Two of these stand on a lifting head, carry a cord drum between them and hold up a mast: 80 a year. Take x forward from the column's axis and z from the floor.

- Below: a plate with its top at z = 710, M8 clearance holes at x = -88, -20 and 34, and 6 mm dowels at x = -54 and 7.
- In front: the mast's rear face at x = 68, with holes for M10 at z = 770 and M8 at z = 812, and a 6 mm dowel at z = 735.
- Drum axis: x = -85, z = 768, on a 42 × 12 bearing. Outside it sits a 70 mm square flange with four M5 at ±29 and a 42 mm pilot, 6 long.
- Four 6 mm pins beside the drum, 31 from its axis, at 0, 90, 180 and 255°.

The mast tips forward with 400 N m on each piece.

Bearing and pilot share one bore, so 12 + 6 mm gives the thickness: 18 mm. That also leaves room for M8 and M10 threads in the edges. I mill it from 6061-T6, since it sits high on the machine and must stay light.

The foot is 191 mm long. Tipping about the front edge, 400 N m puts about 1.9 kN on the rearmost M8, which has a 17 mm deep hole. The dowels take the shear and set the drum's line, so the two holes in the foot are reamed in one set-up.

The front edge is 115 mm high for the mast's upper bolts, and the top falls toward the rear. A 72 × 50 mm window between drum and mast saves 0.17 kg. The bore runs right through with a lead-in at both faces, and all edge holes lie in the middle plane. One piece therefore serves left and right.

The model, in build123d:

```python
"""Head cheek."""

import math
from build123d import *

GRIP = 0.01
WHEEL_BORE, TILT_BORE, DRUM_BORE, SCREW_BORE, PIVOT_BORE = (outside - 2 * GRIP for outside in (52, 52, 42, 30, 47))  # bearings 3205, 6205, 6004, 6200, 32005
DOWEL = (6, 20)
CHEEK_DOWELS = (-54, 7)
MAST_DOWEL_Z = 735
HEAD_TOP = 710
HEAD_CHEEK_THICK = 18
HEAD_CHEEK_TOP = 825
HEAD_CHEEK_BOLTS = (-88, -20, 34)
ROOT_BOLTS, UPPER_BOLT = (700, 770), 812
DRUM_AT = (-85, 768)
DRUM_FLANGE_BOLTS = 29
DRUM_KEEPERS = (0, 90, 180, 255)
KEEPER_RADIUS = 31
SPINE_X = (68, 108)
ADD = Mode.ADD
CUT = Mode.SUBTRACT
ORIGIN = [(0, 0)]


def across(axis, at):
    """The sketch plane square to an axis. Its two coordinates are y, z for X; x, z for Y; x, y for Z."""
    return {"X": Plane.YZ.offset(at), "Y": Plane.XZ.offset(-at), "Z": Plane.XY.offset(at)}[axis]


def polar(length, angle, centre=(0, 0)):
    return centre[0] + length * math.cos(math.radians(angle)), centre[1] + length * math.sin(math.radians(angle))


def grid(us, vs):
    return [(u, v) for u in us for v in vs]


def both(size, middle=0):
    return middle - size, middle + size


def oblong(u0, u1, v0, v1, radius=0):
    return [(u0, v0, radius), (u1, v0, radius), (u1, v1, radius), (u0, v1, radius)]


def outline(corners, inset=0):
    """A sketch through corners (u, v) or (u, v, radius), moved inward by inset."""
    points = [Vector(*c[:2]) for c in corners]
    ways = [(b - a).normalized() for a, b in zip(points, points[1:] + points[:1])]
    hand = math.copysign(1, sum(a.cross(b).Z for a, b in zip(points, points[1:] + points[:1])))
    stations = []
    for k, point in enumerate(points):
        into, out = ways[k - 1], ways[k]
        bend = math.atan2(into.cross(out).Z, into.dot(out))
        point = point + Vector(0, 0, hand).cross(into + out) * inset / (1 + into.dot(out))
        radius = corners[k][2] if len(corners[k]) > 2 else 0
        if radius:
            radius = max(radius - inset * hand * math.copysign(1, bend), 0.5)
            leg = radius * abs(math.tan(bend / 2))
            crown = point + (out - into).normalized() * radius * (1 / math.cos(bend / 2) - 1)
            stations.append((point - into * leg, crown, point + out * leg))
        else:
            stations.append((point,))
    with BuildSketch() as sketch:
        with BuildLine():
            for here, ahead in zip(stations, stations[1:] + stations[:1]):
                if len(here) == 3:
                    ThreePointArc(*here)
                if (ahead[0] - here[-1]).length > 1e-4:
                    Line(here[-1], ahead[0])
        make_face()
    return sketch.face()


def pad(axis, start, end, corners, mode=ADD, inset=0):
    """Extrudes an outline along an axis."""
    face = corners if isinstance(corners, Face) else outline(corners, inset)
    extrude(across(axis, start) * face, amount=end - start, dir=getattr(Axis, axis).direction, mode=mode)


def rod(axis, start, end, diameter, spots=ORIGIN, mode=ADD):
    with Locations(across(axis, (start + end) / 2)), Locations(*[tuple(s) for s in spots]):
        Cylinder(diameter / 2, abs(end - start), mode=mode)


def hole(axis, start, end, diameter, spots=ORIGIN):
    rod(axis, start, end, diameter, spots, CUT)


def turned(axis, profile, spots=ORIGIN, mode=ADD):
    """Revolves a profile of (diameter, place on the axis[, radius]) corners at each spot."""
    face = Plane.XZ * outline([(c[0] / 2, -c[1] if axis == "Y" else c[1], *c[2:]) for c in profile])
    with Locations(across(axis, 0)), Locations(*[tuple(s) for s in spots]):
        add(Solid.revolve(face, 360, Axis.Z), mode=mode)


def lead_in(axis, face, into, diameter, spots=ORIGIN, size=0.5):
    """Chamfers the mouth of a bore; into is +1 or -1 along the axis."""
    turned(axis, [(0, face), (diameter + 2 * size, face), (diameter, face + into * size), (0, face + into * size)], spots, CUT)


KEEPER_SPOTS = [polar(KEEPER_RADIUS, angle, DRUM_AT) for angle in DRUM_KEEPERS]

x, z = DRUM_AT
faces = both(HEAD_CHEEK_THICK / 2)
with BuildPart() as cheek:
    pad("Y", *faces, [(x - 38, HEAD_TOP, 3), (SPINE_X[0], HEAD_TOP, 1), (SPINE_X[0], HEAD_CHEEK_TOP, 1), (20, HEAD_CHEEK_TOP, 30), (x - 38, z + 36, 8)])
    pad("Y", *faces, oblong(-38, 34, HEAD_TOP + 32, z + 24, 12), CUT)
    hole("Y", *faces, DRUM_BORE, [DRUM_AT])
    lead_in("Y", faces[0], 1, DRUM_BORE, [DRUM_AT])
    lead_in("Y", faces[1], -1, DRUM_BORE, [DRUM_AT])
    hole("Y", *faces, 5, grid(both(DRUM_FLANGE_BOLTS, x), both(DRUM_FLANGE_BOLTS, z)))
    hole("Z", HEAD_TOP, HEAD_TOP + 17, 8, grid(HEAD_CHEEK_BOLTS, [0]))
    hole("X", SPINE_X[0], SPINE_X[0] - 18, 10, [(0, ROOT_BOLTS[1])])
    hole("X", SPINE_X[0], SPINE_X[0] - 18, 8, [(0, UPPER_BOLT)])
    hole("Y", *faces, DOWEL[0], KEEPER_SPOTS)
    hole("Z", HEAD_TOP, HEAD_TOP + 12, DOWEL[0], grid(CHEEK_DOWELS, [0]))
    hole("X", SPINE_X[0], SPINE_X[0] - 17, DOWEL[0], [(0, MAST_DOWEL_Z)])

result = cheek.part
```
